Along a gantry's service walkway stand five guard panels, and each needs a top rail with its two end supports. Measured from the panel's middle, steel brackets offer flat tops from 938 to 1,082 mm on either side; the next panel uses the outer part, so stay within 1,000 mm. A middle post stands at 0 and two knee rails end against the end supports, 370 and 720 mm above the brackets. The rail's top must be at least 1,100 mm above a floor that lies 3 mm over the brackets. A push of 290 N at the top of any post may move it by no more than 30 mm. People grip it with gloves on, indoors. Sixty are needed a year.

One bent tube can be the rail and both end posts, which saves two welded corners and leaves nothing sharp to grip. I use S355 tube, 34 mm across with a 2.5 mm wall, bent twice at a radius of 70 mm.

The legs stand 1,910 mm apart between axes. Their sides lie 938 and 972 mm from the middle, so they land just on the brackets' flat tops and stay within 1,000 mm. The panels repeat every 2,020 mm, which leaves 76 mm clear between one hoop and the next. Legs 1,920 mm apart would stand further in on the flat tops, but leave only 66 mm between hoops. A hand can jam there, and ISO 14122-3 asks for 75 to 120 mm. The knee rails end against these legs, so I ask their designer to make them 10 mm shorter, for legs 1,910 mm apart. The rail's axis is 1,150 mm up, which puts its top 1,164 mm above the floor.

A push of 290 N on an upright 1,150 mm high gives 334 N m at its foot. The tube's section modulus is 1.82 cm³, so the stress is about 184 MPa, and the top moves about 23 mm. Both limits hold even if a post gets no help from the others. The hoop is painted after the panel is welded.

CAD program (FreeCAD, mm):

```python
"""Handrail hoop."""

import math

import FreeCAD as App
import Part
from FreeCAD import Vector

POST_D = 34
POST_WALL = 2.5
HOOP_R = 70
HANDRAIL_H = 1150
PANEL_PITCH = 2020
HOOP_GAP = 110  # between the axes of neighbouring hoops' legs; 76 stay clear, so that no hand jams
HOOP_W = PANEL_PITCH - HOOP_GAP


def hoop(width):
    """A handrail and its two end posts, bent from one tube."""
    x = width / 2
    bend_x = x - HOOP_R
    bend_z = HANDRAIL_H - HOOP_R
    d = HOOP_R * math.sqrt(0.5)

    foot_left = Vector(-x, 0, 0)
    post_left = Vector(-x, 0, bend_z)
    rail_left = Vector(-bend_x, 0, HANDRAIL_H)
    rail_right = Vector(bend_x, 0, HANDRAIL_H)
    post_right = Vector(x, 0, bend_z)
    foot_right = Vector(x, 0, 0)

    path = Part.Wire([
        Part.LineSegment(foot_left, post_left).toShape(),
        Part.Arc(post_left, Vector(-bend_x - d, 0, bend_z + d), rail_left).toShape(),
        Part.LineSegment(rail_left, rail_right).toShape(),
        Part.Arc(rail_right, Vector(bend_x + d, 0, bend_z + d), post_right).toShape(),
        Part.LineSegment(post_right, foot_right).toShape(),
    ])

    def rod(radius):
        section = Part.Wire([Part.makeCircle(radius, foot_left, Vector(0, 0, 1))])
        return path.makePipeShell([section], True, False)

    return rod(POST_D / 2).cut(rod(POST_D / 2 - POST_WALL))


def make_handrail_hoop():
    """Frame of one of the bridge's rail panels."""
    return hoop(HOOP_W)


result = make_handrail_hoop()
Part.show(result)
```
